Design the shaft that joins a reducer to the rope drum of a small hoist and carries the drum between two bearings. Zero is the shaft's end at the reducer.

- Reducer: its 22 mm shaft enters 36 mm from zero, with a 6 x 6 x 25 mm key centred 18 mm in.
- Bearings: 40 x 68 x 15 mm, at 0 to 15 and 121 to 136 mm.
- Spacer rings, 40.2 mm bore: at 15 to 20 and 116 to 121 mm.
- Drum: 44 mm bore, from 20 to 116 mm, with a 12 x 8 x 50 mm key in the middle.

Torque is 56 N m rated and 84 N m at the drive's limit, where the rope pulls 1.5 kN on the drum. Speed is 120 rpm both ways. The drum must run true, since a rope guide follows its groove. 100 a year.

The shaft has to be hollow at one end for the reducer and still fit a 40 mm bearing over it. The socket is 22.04 mm, 38 mm deep. Beyond it the bore widens to 30 mm right through, so the broach for the 6 mm keyway runs out into free space.

The journals are 40.01 mm, a light press in the bearings, and 20 mm long to take bearing and spacer. Between them a 43.92 mm seat lets the drum slide on. Its shoulders are 2 mm high, and the spacers bear on them.

Torsion is low: 84 N m in the 44/30 mm section gives about 6 MPa. The thinnest place is under the drum's keyway, where 5 mm of depth leaves a 2 mm wall over the bore.

C45 suits the keys' pressure at the drive's limit, about 160 MPa at the reducer's key and 33 MPa at the drum's. The shaft is turned so that socket and seats run true to each other. The outer keyway is milled.

CAD program (CadQuery, mm):

```python
"""Drum shaft."""

import cadquery as cq

LEAD_IN = 0.5
RUNNING = 0.04
KEYED_PLAY = 0.08
DRUM_BEARING = (40, 68, 15)
DRUM_Y = (-34, 62)
DRUM_BORE = 44
DRUM_SPACER_L = 5
SHAFT_RELIEF = 30
SHAFT_SOCKET_L = 38
DRUM_KEY, OUTPUT_KEY = (12, 8, 50, 5, 3.3), (6, 6, 25, 3.5, 2.8)  # DIN 6885: width, height, length, shaft depth, hub depth
OUTPUT_D = 22
DRUM_L = DRUM_Y[1] - DRUM_Y[0]
OUTPUT_SOCKET = OUTPUT_D + RUNNING
JOURNAL_L = DRUM_BEARING[2] + DRUM_SPACER_L
SHAFT_L = DRUM_L + 2 * JOURNAL_L


def drum_shaft_blank():
    journal, seat = (DRUM_BEARING[0] + 0.01) / 2, (DRUM_BORE - KEYED_PLAY) / 2
    socket, relief = OUTPUT_SOCKET / 2, SHAFT_RELIEF / 2
    return (
        cq.Workplane("XZ")
        .polyline([
            (socket, LEAD_IN),
            (socket + LEAD_IN, 0),
            (journal - 1, 0),
            (journal, 1),
            (journal, JOURNAL_L),
            (seat - LEAD_IN, JOURNAL_L),
            (seat, JOURNAL_L + LEAD_IN),
            (seat, SHAFT_L - JOURNAL_L - LEAD_IN),
            (seat - LEAD_IN, SHAFT_L - JOURNAL_L),
            (journal, SHAFT_L - JOURNAL_L),
            (journal, SHAFT_L - 1),
            (journal - 1, SHAFT_L),
            (relief + LEAD_IN, SHAFT_L),
            (relief, SHAFT_L - LEAD_IN),
            (relief, SHAFT_SOCKET_L),
            (socket, SHAFT_SOCKET_L),
        ])
        .close()
        .revolve(360, (0, 0), (0, 1))
    )


output_keyway = cq.Workplane("XY").box(
    OUTPUT_D / 2 + OUTPUT_KEY[4], OUTPUT_KEY[0], SHAFT_SOCKET_L, centered=(False, True, False)
)
drum_keyway = (
    cq.Workplane("YZ", origin=(DRUM_BORE / 2, 0, SHAFT_L / 2))
    .slot2D(DRUM_KEY[2], DRUM_KEY[0], 90)
    .extrude(-DRUM_KEY[3])
)

result = drum_shaft_blank().cut(output_keyway).cut(drum_keyway)
```
